This part joins one leg of a walking toy to its body and lifts it. It rocks 5° each way on a fixed 2.5 mm steel rod, which is the datum; the rod runs along the body. A cap 7 mm across and 3.6 long is pressed on each end of the rod and sits in the barrel of the outermost leg's part.

Outward 11.5 mm is the leg's upright pivot: a 7 mm acetal journal under a cap 9.4 mm across, whose underside is 3.1 mm above the datum. The leg's lever turns under it, its top 3.4 mm below the datum; the lever's arm runs inward under the rod, its top 5.6 mm below the datum.

Inward, an acetal eccentric drives the part: 10.6 mm across at its inner end and 10.47 at its outer, 1.3 mm throw, from 13.4 to 19.6 mm inward, turning about an axis 9 mm below the datum and square to the rod. Its sideways motion must be left free. From 14.5 mm inward on, a fixed stop 5.8 mm above the datum takes a downward pull on the leg.

The next leg is 19 mm along the rod, with a 4.2 mm support between. Fingers must not pass between legs to the gears behind. The body has a guard wall below the rod, 2.6 to 4.3 mm inward, its top 9.3 mm below the datum, with posts between the legs that reach to 5.4 mm below. At the front the guard ends 1.5 mm past the middle of the foremost leg; the body's opening, its floor 18.8 mm below the datum, runs on for another 8.4 mm. The foot, 67 mm outward, carries 1.1 N. 800,000 a year.

The foot multiplies every bit of play: it stands 67 mm from the rod and the drive acts at 14.8, so 0.1 mm at the drive is 0.45 mm at the foot. The rod's bore is therefore 2.6 mm, only 0.1 over the rod, in a barrel 14.4 mm long, 0.4 less than the room between the supports. Pockets 2.7 mm deep in both its ends make room for the rod's caps, so the rod bears on 9 mm.

A tail 8 mm wide and 4 mm thick leads in to a yoke round the eccentric. The yoke's slot is 10.75 mm high and 13.55 wide, so the eccentric can move sideways. Where the yoke bears, the eccentric's draft has brought it down to 10.5 mm, so the play is 0.25 mm. That costs 1.1 mm of the foot's 11.8 mm of lift. It bears on a land 1 mm long and flares by 6° behind that, so it rocks 5° without binding.

The yoke is 18.2 mm wide. Side by side they leave gaps of 0.8 mm, but only at mid-height: their corners, rounded to 6.5 mm, open the gaps to 13.8 mm at the bottom and, between the tails, to 11 mm at the top. So the yokes alone don't shut off the gears. Fingers are stopped further out, by the row of barrels and supports and the guard below it; between barrel and guard there is 4.5 mm at most, too little for a child's finger. That holds between the legs, but not in front of the foremost one: past the guard's end a hole 8.4 mm wide and 18.8 - 5.2 = 13.6 mm high stays open under the barrel, and a child's finger can reach the moving yoke there. The body's guard must run on to the end of the opening and turn in to the body's wall. The force on the yoke is about 1.1 × 67/14.8 = 5 N.

Nylon suits both the steel rod and the acetal parts. The mould parts through the rod's axis; slides form the barrel's ends and the yoke.

CAD program (CadQuery, mm):

```python
"""Hip knuckle. The origin is on the leg's upright pivot at ground level, with x outward, y along the rod and z up; the rod's axis, the datum, is at x = -11.5, z = 43. HIP_X, LIFT_X and YOKE_X count from the toy's middle."""

import math
import cadquery as cq

DRAFT = 0.6  # on ribs, bosses and bores
PLAY = 0.2  # on the diameter of a running fit
CLOSE_PLAY = 0.1  # on the diameter of the steel pivots that carry the robot: the legs multiply their play by five
PIN_D = 2.5
CRANK_Z = 34
CAM_D = 10.6
CAM_THROW = 1.3
HIP_X, LIFT_X, LIFT_Z = 53.5, 42, 43
KNUCKLE_D = 10.4
KNUCKLE_L = 14.4
TAIL_W = 8
TAIL_T = 4
BRIDGE_T = 3
ROD_CAP = (7, 3.6)
ROD_CAP_SINK = 2.7
YOKE_X, YOKE_T, YOKE_LAND, YOKE_FLARE, YOKE_BAR, YOKE_W, YOKE_R, YOKE_PLAY = 24.4, 3.3, 1, 6, 2.5, 18.2, 6.5, 0.15
HIP_D, EYE_Z, CAP_D, CAP_Z = 12.5, (39.7, 47.2), 9.4, (46.1, 48)
JOURNAL_D = 7
HIP_PLAY = 0.075
SIDES = {-1: "right", 1: "left"}


def lean(length, draft=DRAFT):
    return abs(length) * math.tan(math.radians(draft))


def cone(start, end, d, draft=DRAFT):
    """A boss or hole of diameter d at start that narrows toward end; a negative draft widens it."""
    start = cq.Vector(start)
    way = cq.Vector(end) - start
    if not draft:
        return cq.Solid.makeCylinder(d / 2, way.Length, start, way)
    return cq.Solid.makeCone(d / 2, d / 2 - lean(way.Length, draft), way.Length, start, way)


def pad(x, y, z, draft=DRAFT):
    """A block over the ranges x and y at z[0] that narrows toward z[1]."""
    steps = [(z[0], 0), (z[1], lean(z[1] - z[0], draft))]
    return cq.Solid.makeLoft(
        [
            cq.Wire.makePolygon(
                [
                    cq.Vector(x[0] + s, y[0] + s, h),
                    cq.Vector(x[1] - s, y[0] + s, h),
                    cq.Vector(x[1] - s, y[1] - s, h),
                    cq.Vector(x[0] + s, y[1] - s, h),
                ],
                close=True,
            )
            for h, s in steps
        ],
        True,
    )


def span(middle, width):
    return middle - width / 2, middle + width / 2


LIFT_AT = cq.Vector(LIFT_X - HIP_X, 0, LIFT_Z)


def along_rod(y):
    return LIFT_AT + cq.Vector(0, y, 0)


def behind_yoke():
    """All that lies inward of the yoke's drafted face."""
    return pad((YOKE_X - HIP_X - 30, YOKE_X + YOKE_T - HIP_X), span(0, YOKE_W + 8), (LIFT_Z, 20))


yoke, top = YOKE_X - HIP_X, LIFT_Z + BRIDGE_T
high, face = CAM_D + YOKE_PLAY, yoke + YOKE_T
wide, middle = high + 2 * CAM_THROW + PLAY, CRANK_Z - YOKE_PLAY / 2  # the upper bar rests on the eccentric

knuckle = (
    cq.Workplane(obj=cone(along_rod(-KNUCKLE_L / 2), along_rod(KNUCKLE_L / 2), KNUCKLE_D, 0))
    .edges("%CIRCLE")
    .fillet(0.6)
)
eye = (
    cq.Workplane(obj=cone((0, 0, LIFT_Z), (0, 0, EYE_Z[1]), HIP_D))
    .faces(">Z")
    .edges()
    .fillet(0.5)
    .union(cone((0, 0, LIFT_Z), (0, 0, EYE_Z[0]), HIP_D))
)
knuckle = knuckle.union(eye)
for z in (EYE_Z[0] + 0.3, top):
    knuckle = knuckle.union(pad((LIFT_AT.x, -3), span(0, TAIL_W + 0.6), (LIFT_Z, z)))
knuckle = knuckle.cut(pad((-8.3, -5), span(0, 5.4), (LIFT_Z - 6, top - 1.8)))  # cored from below
knuckle = knuckle.union(pad((yoke, LIFT_AT.x), span(0, TAIL_W), (LIFT_Z, LIFT_Z + TAIL_T)))

# Yoke round the eccentric. It bears on a land, and flares so that it can rock; side by side, the yokes help the guard to shut off the gears
outline = cq.Sketch().rect(YOKE_W, high + 2 * YOKE_BAR).vertices().fillet(YOKE_R)
ring = cq.Workplane("YZ", origin=(face, 0, middle)).placeSketch(outline).extrude(-YOKE_T, taper=DRAFT)
tab = cq.Workplane("YZ", origin=(face, 0, LIFT_Z)).rect(TAIL_W, 6).extrude(-YOKE_T, taper=DRAFT)
knuckle = knuckle.union(ring.union(tab).intersect(cq.Workplane(obj=behind_yoke())))
slot = cq.Workplane("YZ", origin=(face - YOKE_LAND, 0, middle))
knuckle = knuckle.cut(slot.slot2D(wide, high).extrude(YOKE_LAND))
knuckle = knuckle.cut(slot.slot2D(wide, high).extrude(YOKE_LAND - YOKE_T, taper=-YOKE_FLARE))

knuckle = (
    knuckle.cut(cone((0, 0, CAP_Z[0]), (0, 0, EYE_Z[0]), JOURNAL_D + PLAY))
    .cut(cone((0, 0, CAP_Z[0] - HIP_PLAY), (0, 0, EYE_Z[1]), CAP_D + 0.7, -5))
    .cut(cone(along_rod(-KNUCKLE_L), along_rod(KNUCKLE_L), PIN_D + CLOSE_PLAY, 0))
)
for s in SIDES:
    knuckle = knuckle.cut(
        cone(along_rod(s * (KNUCKLE_L / 2 - ROD_CAP_SINK)), along_rod(s * KNUCKLE_L), ROD_CAP[0] + 0.5, -1)
    )

result = knuckle
```
